- Housing for an underwater lamp: keeps two LEDs dry at 30 bar and takes their heat to the water behind.
- Datum: centre of the front face, on which a clear pane lies, 42 x 86 mm; y runs up.
- The pane's M3 screws stand at x = ±15, y = ±37. Light leaves through an opening 29 x 58 mm.
- LEDs: 28 W each, 18 mm square and 2.3 mm high with their pads, at y = ±10.5. A thermal switch, 13 x 5.5 x 2.5 mm, at y = −24.5.
- Hull: two pillars, 10 mm across, end level with the datum at y = ±49. They take 3.5 mm tapping screws, driven from behind.
- At the back: a cable gland with an M6 thread, and a zinc anode with an M4 screw.
- 60 a year.

Two LEDs make 56 W in a small sealed space, so the body itself must be the heat sink. I mill it from 6061-T6 and leave the floor 10 mm thick. Heat crosses it with about 56 × 0.01 / (167 × 0.0016) = 2 K, and the flooded back gives it to the water. A plastic housing would trap it.

The pocket is 27 x 59 mm and 6 mm deep, enough for LEDs, switch and wires. A groove 2.2 mm wide and 1.15 deep runs round it for a 1.5 mm O-ring. The four M3 threads lie outside that ring and are blind, so water in them goes nowhere.

Pocket, groove, threads and outline are all cut from the seal face in one clamping, which keeps the groove true to it. Only the back face and the anode's thread are cut from behind. The outline tapers to an ear at each end, with a 4 mm hole for the hull's screw. The cable's M6 port goes through the floor at y = 24, clear of the upper LED.

The part in FreeCAD (millimetres):

```python
"""Light body. The front face, on which the pane lies, is at z = -9.5, and the back at z = -25.5; x and y are as in the brief."""

import FreeCAD as App
import Part
from FreeCAD import Vector

WALL = 3.5
FACE_SEAL = (1.5, 2.2, 1.15)  # cord, groove width and depth
LIGHT_BODY, LIGHT_ROOM, PANE_T = (42, 86, 16), (27, 59, 6.5, 6), 6
LIGHT_SCREWS = [(x, y) for x in (-15, 15) for y in (-37, 37)]
LIGHT_EAR = 49
LIGHT_PORT = 24
LIGHT_ANODE = -37
ANODE_THREAD = 6.1
COARSE = {2: 0.4, 2.5: 0.45, 3: 0.5, 4: 0.7, 5: 0.8, 6: 1, 8: 1.25, 10: 1.5, 12: 1.75, 14: 2, 16: 2}
Z = Vector(0, 0, 1)


def bore(places, d, depth, above=0, way=Z):
    """Holes that go depth into the face at each place, and start above it. way is the face's outward normal."""
    return [Part.makeCylinder(d / 2, depth + above, place + way * above, -way) for place in places]


def core_d(d):
    return round(d - COARSE[d] + 0.001, 1)


def drill_depth(d, depth):
    return depth + 2.5 * COARSE[d]


def tapped(places, d, depth, way=Z):
    """Blind tapped holes, drilled deeper than their thread."""
    return bore(places, d, depth, 0.5, way) + bore(places, core_d(d), drill_depth(d, depth), 0.5, way)


def rounded(points, r, z, height):
    """A prism that stands on z, with its upright edges rounded."""
    corners = flat(points, z)
    prism = Part.Face(Part.makePolygon(corners + corners[:1])).extrude(Z * height)
    return prism.makeFillet(r, [e for e in prism.Edges if e.BoundBox.ZLength > height / 2])


def flat(points, z=0):
    return [Vector(x, y, z) for x, y in points]


def pocket(room, out, z, depth):
    """A pocket (wide, high, corner) grown by out, that goes depth down from z."""
    points = [(a * (room[0] / 2 + out), b * (room[1] / 2 + out)) for a, b in ((-1, -1), (1, -1), (1, 1), (-1, 1))]
    return rounded(points, room[2] + out, z - depth, depth)


SEAL_OUT = 3


def seal_groove(z, room):
    """The groove of an O-ring round a pocket (wide, high, corner)."""
    outer = pocket(room, SEAL_OUT + FACE_SEAL[1] / 2, z, FACE_SEAL[2])
    inner = pocket(room, SEAL_OUT - FACE_SEAL[1] / 2, z, FACE_SEAL[2])
    return outer.cut(inner)


LIGHT_FACE = -WALL - PANE_T
LIGHT_BACK = LIGHT_FACE - LIGHT_BODY[2]

wide, high, deep = LIGHT_BODY
half = [(wide / 2, -high / 2), (wide / 2, high / 2), (6, LIGHT_EAR + 6), (-6, LIGHT_EAR + 6)]
body = rounded(half + [(-x, -y) for x, y in half], 4, LIGHT_BACK, deep)
body = body.cut(pocket(LIGHT_ROOM, 0, LIGHT_FACE, LIGHT_ROOM[3]))
body = body.cut(seal_groove(LIGHT_FACE, LIGHT_ROOM))

holes = tapped(flat(LIGHT_SCREWS, LIGHT_FACE), 3, 8)
holes += bore(flat([(0, -LIGHT_EAR), (0, LIGHT_EAR)], LIGHT_FACE), 4, deep)
holes += bore([Vector(0, LIGHT_PORT, LIGHT_FACE)], 6, deep)
holes += tapped([Vector(0, LIGHT_ANODE, LIGHT_BACK)], 4, ANODE_THREAD, -Z)
for hole in holes:
    body = body.cut(hole)

result = body.removeSplitter()
Part.show(result)
```
